Between neighbouring poles of an alternator rotor, two field coils face each other at right angles and try to bulge into the gap at 1,500 rpm. Seen along the shaft axis, the coils' flat sides lie 80 mm from the centrelines of their poles. The pole shoes overhang them to 86 mm, with their undersides 125 mm from the axis. Each coil side is pushed away from its pole with about 5.8 kN over its length. The part must block this movement at two places in each of four gaps, insulate, stand the heat of a class H winding, and let cooling air along the gap. That makes 2,400 a year.

The two coils push at right angles, so their forces combine outward. The shoes can take that. I give the wedge two flat sides that lie on the coils and two tips that reach 6 mm under the shoes; it then needs no screw in the rotor.

Each wedge takes about 2.9 kN from each coil. With a length of 40 mm, a tip bears on 6 x 40 = 240 mm2, which gives 12 MPa. Glass-fibre profile carries that and insulates. Its resin must be rated for class H, 180 C: common polyester profile is made for less heat and would soften under the coils' push.

The section is constant, so the part is sawn from pultruded profile, with its fibres along the shaft. A 22 mm hole drilled through it lets air pass. The thinnest wall round the hole is 3.8 mm, toward the rotor's outside.

The model, in FreeCAD:

```python
"""Pole wedge."""

import FreeCAD as App
import Part
from FreeCAD import Vector

POLE_W = 100
POLE_ROOT = 70
POLE_NECK = 125
SHOE_W = 172
POLE_WRAP_T = 1
COIL_STEPS = ((19, POLE_ROOT + POLE_WRAP_T, 82), (30, 82, POLE_NECK - POLE_WRAP_T))  # build, from, to
POLE_WEDGE_L = 40
POLE_WEDGE_DUCT = 22
POLE_WEDGE_DUCT_AT = 95
X = Vector(1, 0, 0)


def pole_wedge_section():
    """Lies on the sides of two field coils, with its tips under their pole shoes."""
    side, tip, top = POLE_W / 2 + COIL_STEPS[-1][0], SHOE_W / 2, POLE_NECK
    return [(side, tip), (tip, side), (top, side), (top, tip), (tip, top), (side, top)]


def make_pole_wedge():
    """From the rotor's axis."""
    points = [Vector(0, y, z) for y, z in pole_wedge_section()]
    wedge = Part.Face(Part.makePolygon(points + points[:1])).extrude(X * POLE_WEDGE_L)
    duct = Part.makeCylinder(
        POLE_WEDGE_DUCT / 2, POLE_WEDGE_L, Vector(0, POLE_WEDGE_DUCT_AT, POLE_WEDGE_DUCT_AT), X
    )  # for the cooling air
    return wedge.cut(duct)


result = make_pole_wedge()
Part.show(result)
```
